Two corrugated hoses run up behind a robot's moving arm, clear of its side. We need a bracket that carries their two sliding guides.

It mounts on a machined pad on the arm's back. The datum is the middle of the pad's four M6 threads, which lie at x = ±9, y = ±12. The pad is at least 36 mm wide and runs from y = -28 to y = 25; beyond that there is only air. The guides stand at x = 0, y = 85 and y = 165. Each has a flat foot, 20 × 52 mm with the long side along y, and two M5 inserts, 18 mm either side of its middle.

Each hose weighs on its guide with 20 N; count three times that, in any direction, when the arm swings. Paint mist and thinners reach everything. One robot takes one, so 300 a year.

This is a cantilever with 60 N at each guide. Both guides and the pad are flat and in line, so a straight flat bar does it, with no bend: 5 mm S355, laser-cut, 32 × 216 mm.

When the hoses pull away from the arm, bending peaks at the outer row of pad screws: 60 × (73 + 153) = 13,600 N mm. Two 6.6 mm holes leave 18.8 mm of width there, so the stress is 13,600/(18.8 × 5²/6) = 173 MPa, about half the yield strength. In 3 mm sheet it would be 480 MPa, and the bar would bend for good.

The bar runs from y = -24 to 192, which covers both guides' feet. Their M5 screws come from behind and are countersunk, which 5 mm has the depth for, so the back stays flat and catches nothing. The corners are rounded by 4 mm, and the bar is painted black.

CAD program (CadQuery, mm):

```python
"""Lower bracket. The middle of the pad's four threads, the brief's datum, is at x = 0, y = 184 here; the back, which lies on the pad, is at z = 0."""

import cadquery as cq

CLEAR = {5: 5.5, 6: 6.6}


def box(x0, x1, y0, y1):
    return [(x0, y0), (x1, y0), (x1, y1), (x0, y1)]


CLAMP_SCREWS = [(0, -18), (0, 18)]
BRACKET_T = 5

BRACKET_SCREWS = box(-9, 9, 172, 196)  # along and across the arm
BRACKET_FROM, BRACKET_HALF = 160, 16
BRACKET_CLAMPS = (269, 349)
BRACKET_TO = BRACKET_CLAMPS[1] + 27

# Seen from behind, with y still up
BACK = cq.Plane(origin=(0, 0, 0), xDir=(-1, 0, 0), normal=(0, 0, -1))

bracket = (
    cq.Workplane("XY", origin=(0, BRACKET_FROM, 0))
    .box(2 * BRACKET_HALF, BRACKET_TO - BRACKET_FROM, BRACKET_T, centered=(True, False, False))
    .edges("|Z")
    .fillet(4)
)

bracket = (
    bracket.faces(">Z")
    .workplane(origin=(0, 0, 0))
    .pushPoints(BRACKET_SCREWS)
    .hole(CLEAR[6])
)

# Countersunk from the back, for conduit clamps that stand on the face z = BRACKET_T.
result = (
    bracket.copyWorkplane(cq.Workplane(BACK))
    .pushPoints([(x, y + dy) for y in BRACKET_CLAMPS for x, dy in CLAMP_SCREWS])
    .cskHole(CLEAR[5], 2 * 1.12 * 5, 90)
)
```
